Battery terminals in a 48 V power system stay live when everything else is off. An installer removing the metal back cover could tilt it onto them. This part prevents that short circuit and must come away with the cover.

Positions in mm from the middle of the box's front lower edge, y rearward, z up.

- Bare terminals fill x ±197, z 41.5 to 158.5, and reach back to y 620.
- Back cover: inner face y 648.5. It carries four spacers with M3 threads, end faces at y 642, x ±110, z 80 and 145.
- Cover and shield leave rearward through an opening x ±201.5, z 25 to 296.
- 53.5 V; strings of 1,120 A.
- Air up to 70 °C; the material must not feed a fire.
- One per system, 300 systems a year.

The job is insulation, so metal is out. Polycarbonate of flame class V0 stands the 70 °C air and does not shatter when the cover is put down hard. A flat 1.5 mm sheet, cut on a router, needs no dedicated tool.

The size follows from two limits. It must hide the terminals, and it must leave through the opening:

- 396 mm wide: 1 mm past the terminals at each end, 3.5 mm inside the opening.
- z 27 to 165: 14.5 mm below the terminals and 6.5 mm above them, and 2 mm clear of the opening's lower edge.

On the spacers its front face is at y 640.5, 20.5 mm behind the copper. Four 3.4 mm holes take the M3 screws with a little play. These are M3 x 6 pan-head screws of polyamide, flame class V0. Steel ones would carry the cover's metal through the shield: their heads would stand 3 mm proud on the terminals' side, where a tilted cover could still cause the short circuit. Polyamide is strong enough, as the four hold only the shield's own 100 g or so. Cable lugs that rise above z 165 are not covered and need their own sleeves.

CAD program (CadQuery, mm):

```python
"""Terminal shield."""

import cadquery as cq

DEPTH = 650
SHEET = 1.5
CLEAR = {3: 3.4, 4: 4.5, 6: 6.6, 8: 9, 10: 11}


def grid(us, vs):
    return [(u, v) for u in us for v in vs]


SHIELD_HALF, SHIELD_Z, SHIELD_GAP, SHIELD_POSTS = 198, (27, 165), 8, grid((-110, 110), (80, 145))

y = DEPTH - SHIELD_GAP
shield = (
    cq.Workplane("XZ", origin=(0, y, 0))
    .moveTo(0, sum(SHIELD_Z) / 2)
    .rect(2 * SHIELD_HALF, SHIELD_Z[1] - SHIELD_Z[0])
    .pushPoints(SHIELD_POSTS)
    .circle(CLEAR[3] / 2)  # for polyamide screws; steel would carry the cover's metal through
    .extrude(SHEET)
)

result = shield
```
